Below a robot's outer arm a spinning nut and its rubber bumper stick out round the 25 mm tool shaft, 42 mm in diameter and 26 mm down from the arm's flat underside, and they need a guard against fingers, 500 a year, indoors. A 40 mm stop collar on the shaft rises from below until it meets the bumper, so it must pass freely. From the shaft's axis, the underside has M3 threads at 8 mm behind, ±39.5 mm, and at 104 mm behind, ±28 mm; more than 100 mm behind the axis another arm can pass 19 mm below that face, so the guard must stay within 15 mm of it there.

The guard carries no load, so it is an ABS shell, 2.5 mm thick and flame retardant, moulded in a two-plate tool. Its sloping sides thicken to 3 mm, and the walls round the front screws' recesses are 1.9 mm. All its walls open toward the rim, so no slide is needed.

The main body is 90 mm wide and 26 mm deep. A round neck of 60 mm carries on to 46 mm below the arm, because the collar needs room to rise to the bumper while still guarded. The neck's hole is 46 mm, which leaves 3 mm round the 40 mm collar. Inside, the neck is about 55 mm wide.

By itself the neck does not keep fingers out while the collar is lower down: 10.5 mm then stands open round the shaft, with the bumper only 20 mm inside, where ISO 13857 asks for 100 mm, and the rising collar can shear a finger at the neck's edge. No hole that lets the collar pass is small enough: even 42 mm would leave 8.5 mm open, which asks for 80 mm. So the robot may run only behind a fence whose gate stops it before a hand can reach it. The manual's writer is asked to make this a condition of use, and to warn against a hand at the neck whenever the shaft is moved with the gate open.

A shallower tail, 21 mm deep, ends 78 mm behind the axis. From there only a flat tongue of 2.5 mm runs on to the rear screws, so the other arm can pass below it. The two front screws sit in recesses open to the side, on 2.5 mm floors, where a driver reaches them from below.

CAD program (build123d, mm):

```python
"""Nut cover."""

from build123d import *

UP = (0, 0, 1)
CLEAR = {3: 3.4, 4: 4.5, 5: 5.5, 6: 6.6, 8: 9, 10: 11}


def grid(xs, ys, zs):
    return [(x, y, z) for z in zs for y in ys for x in xs]


def either(value, middle=0):
    return (middle - value, middle + value)


COVER_WALL = 2.5
KEEL_Z = 282
NUT_COVER_X, NUT_COVER_HALF, NUT_COVER_Z, TAIL_X, TAIL_HALF, TAIL_Z, NECK_D, NECK_Z = (-38, 40), 45, 256, -78, 38, 261, 60, (236, 252)
TONGUE_X, TONGUE_HALF = -122, 36  # the nut cover's flat end, which takes its rear screws
TURRET_HOLE = 46
NUT_COVER_SCREWS = grid([-8], either(39.5), [KEEL_Z]) + grid([TONGUE_X + 18], either(28), [KEEL_Z])


def rod(d, z0, z1, at=((0, 0),), mode=Mode.ADD):
    with Locations(*[(p[0], p[1], (z0 + z1) / 2) for p in at]):
        Cylinder(d / 2, abs(z1 - z0), mode=mode)


def bore(d, z0, z1, at=((0, 0),)):
    rod(d, z0, z1, at, Mode.SUBTRACT)


def turned(points, x=0, mode=Mode.ADD):
    with BuildSketch(Plane.XZ.shift_origin((x, 0, 0))) as section:
        Polygon(*points, align=None)
    revolve(section.sketch, Axis((x, 0, 0), UP), mode=mode)


def rounded(corners, z=0):
    """A level face from corners (x, y, radius)."""
    with BuildSketch(Plane.XY.offset(z)) as plan:
        Polygon(*[c[:2] for c in corners], align=None)
        for x, y, radius in corners:
            if radius:
                fillet(plan.vertices().sort_by_distance((x, y, 0))[0], radius)
    return plan.sketch.face()


def tapered(plan, *levels):
    """Ruled through plan(inset, z) for each (z, inset)."""
    return Solid.make_loft([plan(inset, z).outer_wire() for z, inset in levels], ruled=True)


def pad(xs, ys, radius):
    """A plan for tapered(): a rectangle with round corners."""
    return lambda inset, z: rounded([(x, y, max(radius - inset, 0.5)) for x, y in (
        (xs[0] + inset, ys[0] + inset), (xs[1] - inset, ys[0] + inset), (xs[1] - inset, ys[1] - inset), (xs[0] + inset, ys[1] - inset))], z)


def notch(at, toward, grow, z0, z1):
    """A drafted recess for a screw's head, open toward the cover's side; z0 is its floor."""
    with BuildPart() as recess:
        with BuildSketch(Plane(origin=(*at[:2], z0), x_dir=toward, z_dir=UP)):
            with Locations((10, 0)):
                SlotCenterToCenter(20, 7 + 2 * grow)
        extrude(amount=z1 - z0, taper=-2)
    return recess.part


def nut_cover_body(inset=0):
    """Hangs under the arm's flat underside, at KEEL_Z; z = 0 is its rim, and it is drawn upside down."""
    deep, tail = KEEL_Z - NUT_COVER_Z, KEEL_Z - TAIL_Z
    r, rim = NECK_D / 2 - inset, -bool(inset)
    with BuildPart() as body:
        add(tapered(pad(NUT_COVER_X, either(NUT_COVER_HALF), 20), (rim, inset), (2, inset + 0.04), (deep - inset, inset + 6)))
        fillet(body.edges().group_by(Axis.Z)[-1], 3 - inset)
        add(tapered(pad((TAIL_X, -10), either(TAIL_HALF), 12), (rim, inset), (tail - inset, inset + 5)))
        turned([(0, deep - inset - 1), (r + 1.6, deep - inset - 1), (r + 0.3, KEEL_Z - NECK_Z[1]), (r, KEEL_Z - NECK_Z[0] - inset), (0, KEEL_Z - NECK_Z[0] - inset)])
        for x, y, _ in NUT_COVER_SCREWS[:2]:
            add(notch((x, y), (0, y, 0), inset * 0.7, -2 if inset else COVER_WALL, deep + 0.5), mode=Mode.SUBTRACT)
        if inset:
            rod(TURRET_HOLE, deep, KEEL_Z - NECK_Z[0] + 1)
        else:
            add(tapered(pad((TONGUE_X, TAIL_X + 20), either(TONGUE_HALF), 12), (0, 0), (COVER_WALL, 0.3)))
            bore(CLEAR[3], 0, COVER_WALL, NUT_COVER_SCREWS)
    return body.part


body = nut_cover_body
wall = COVER_WALL

with BuildPart() as part:
    add(body())
    add(body(wall), mode=Mode.SUBTRACT)

result = part.part
```
